- Limits how far the middle of a grill's leg panel can be pushed in toward the wall behind it. The panel's ends have their own lock.
- Datum: the leg's pivot axis at mid length; y up the leg, z outward, leg open.
- Leg: 0.8 mm stainless, inner face at z 10.2. In the middle its top edge is cut down to y −11, over a width of 56 mm.
- Wall: its outer face passes at 61° to the leg. An opening 56 mm long has its edges at (y 5.3, z 11.6) and (y 8.2, z 16.8).
- It must enter and leave this opening freely each time the leg swings.
- Folded, nothing may stand beyond z 22.
- Load: a push of 30 N by hand.
- Near the fire, outdoors; 60,000 a year.

The leg and the wall don't touch in the middle, so something has to bridge from one to the other without getting in the way of the swing. I use a wide, thin tongue: 301 spring strip, 0.5 mm thick and 53 mm wide, which leaves 1.5 mm at each end of the opening.

The foot is spot welded behind the panel. Past the panel's edge the strip rises at 30°, then bends back by 72°, so its nose points into the opening. It has about 1 mm of room on the upper side. Pushed in, the panel moves about 5 mm before the nose meets the lower edge.

The lever from the panel's edge to the nose is under 20 mm, so at 30 N the stress stays below 600 / (53 x 0.5² / 6) = 272 MPa, which spring strip takes elastically.

The outer bend stands at z 18, inside the folding room. Its 2 mm inside radius suits the hard strip. Blanking and a multi-slide make it.

The part in FreeCAD (millimetres):

```python
"""Leg catch. Its nose runs freely into the wall's slot, and catches the middle of the leg's top edge if that is pushed in."""

import FreeCAD as App
import Part
from FreeCAD import Vector
from math import cos, radians, sin

LEAN, SPLAY = 32, 29  # walls and legs, from upright
T = 0.8
RELIEF = 1.5  # width of the cut beside a tab or flange
INNER = 8.2  # half the room between the folded walls
STILE_D = 19
EAR = 8
CENTRE_DEPTH = 15
TOP_GAP = 0.5  # the top edge clears the wall
SPRING_T, SPRING_R = 0.5, 2
CATCH_W, CATCH_L, CATCH_RISE, CATCH_BEND = 53, 16.5, 30, 72
CATCH_Y, CATCH_NOSE = -24, 10  # its foot, welded behind the leg, and its nose in the wall's slot
SWING = LEAN + SPLAY
SWING_SIN, SWING_COS = sin(radians(SWING)), cos(radians(SWING))


def run(start, *stretches):
    """The corners of a line, from its start and the heading and length of each stretch."""
    corners = [start]
    for heading, length in stretches:
        x, y = corners[-1]
        corners.append((x + length * cos(radians(heading)), y + length * sin(radians(heading))))
    return corners


OUTER = INNER + T
LEG_FACE = STILE_D - EAR
LEG_TOP = ((LEG_FACE - T) * SWING_COS + EAR - OUTER - TOP_GAP) / SWING_SIN
CENTRE_ROOT = LEG_TOP - CENTRE_DEPTH
CATCH_Z = LEG_FACE - T - SPRING_T / 2
CATCH_HEADINGS = (0, CATCH_RISE, CATCH_RISE - CATCH_BEND)
CATCH_LENGTHS = (CENTRE_ROOT + RELIEF - CATCH_Y, CATCH_L, CATCH_NOSE)
CATCH_LINE = run((CATCH_Y, CATCH_Z), *zip(CATCH_HEADINGS, CATCH_LENGTHS))


def face_line(line, headings, offset):
    """The sharp corners of one face of the sheet, at an offset to the left of its middle line."""
    corners = []
    for (x, y), before, after in zip(line, headings[:1] + headings, headings + headings[-1:]):
        middle = radians((before + after) / 2)
        reach = offset / cos(radians((after - before) / 2))
        corners.append((x - reach * sin(middle), y + reach * cos(middle)))
    return corners


def near(shape, point, x=0):
    """Selects the edge whose centre is nearest to a point of the section."""
    target = Vector(x, *point)
    return min(shape.Edges, key=lambda edge: edge.CenterOfMass.distanceToPoint(target))


top = face_line(CATCH_LINE, CATCH_HEADINGS, SPRING_T / 2)
bottom = face_line(CATCH_LINE, CATCH_HEADINGS, -SPRING_T / 2)
tip = CATCH_LINE[-1]

section = [Vector(-CATCH_W / 2, y, z) for y, z in top + bottom[::-1]]
catch = Part.Face(Part.makePolygon(section + section[:1])).extrude(Vector(CATCH_W, 0, 0))
# the insides of the two bends, then their outsides
catch = catch.makeFillet(SPRING_R, [near(catch, top[1]), near(catch, bottom[2])])
catch = catch.makeFillet(SPRING_R + SPRING_T, [near(catch, bottom[1]), near(catch, top[2])])
# the corners of the tip are rounded
result = catch.makeFillet(4, [near(catch, tip, CATCH_W / 2), near(catch, tip, -CATCH_W / 2)])
Part.show(result)
```
